A wave washer preloads the two ball bearings of a robot's drive wheel. This part backs the washer inside the bearing bore.

All depths count from the open end of the bore, which is 35 mm H7.
- A gearbox spigot fills the first 3 mm and gives the part its seat.
- The first bearing's outer ring begins at 9 mm.
- The washer lies against that ring. It is 27.2 mm inside and 34.6 mm outside, 3.2 mm high when free, and presses with 90 N at a height of 2 mm.
- A shaft collar 22 mm in diameter turns inside, from 5 to 9 mm deep, and must not be touched.
- The part goes in and comes out by hand.

Yearly need: 600. The space is closed and dry.

Between spigot and bearing there are 6 mm. The washer needs 2 mm of them at its rated load, so the ring is 4 mm long. The washer's rate is 90/1.2 = 75 N/mm, so an error of 0.1 mm shifts the preload by only 7.5 N, and ordinary turning will do.

The outside is 34.9 mm, loose enough in the 35 mm bore to slide by hand. The inside is 30 mm, which leaves 4 mm all round the turning collar and still backs the outer part of the washer.

I turn it from free-cutting steel bar and plate it with zinc. All edges have a 0.3 mm chamfer, so the ring enters the bore without scraping it.

The part in FreeCAD (millimetres):

```python
"""Outer spacer. Backs the wave washer against the gearbox spigot. Its end on the spigot, 3 mm deep in the bore, lies on z = 0, and +Z runs toward the bearings.
No spacer lies between the bearings' outer rings, so the screw that clamps their inner rings cannot load the balls."""

import FreeCAD as App
import Part
from FreeCAD import Vector

BEARING_OD = 35
SPACER_L = 6
WAVE_FITTED = 2


def turned(profile):
    """Returns a solid of revolution about Z from its (radius, z) outline."""
    points = [Vector(r, 0, z) for r, z in profile]
    face = Part.Face(Part.makePolygon(points + points[:1]))
    return face.revolve(Vector(0, 0, 0), Vector(0, 0, 1), 360)


def sleeve(inside, outside, length, edge=0.3):
    i, o = inside / 2, outside / 2
    return [(i + edge, 0), (o - edge, 0), (o, edge), (o, length - edge), (o - edge, length), (i + edge, length), (i, length - edge), (i, edge)]


LIP_D = 30
OUTER_SPACER_L = SPACER_L - WAVE_FITTED

spacer = turned(sleeve(LIP_D, BEARING_OD - 0.1, OUTER_SPACER_L))

result = spacer
Part.show(result)
```
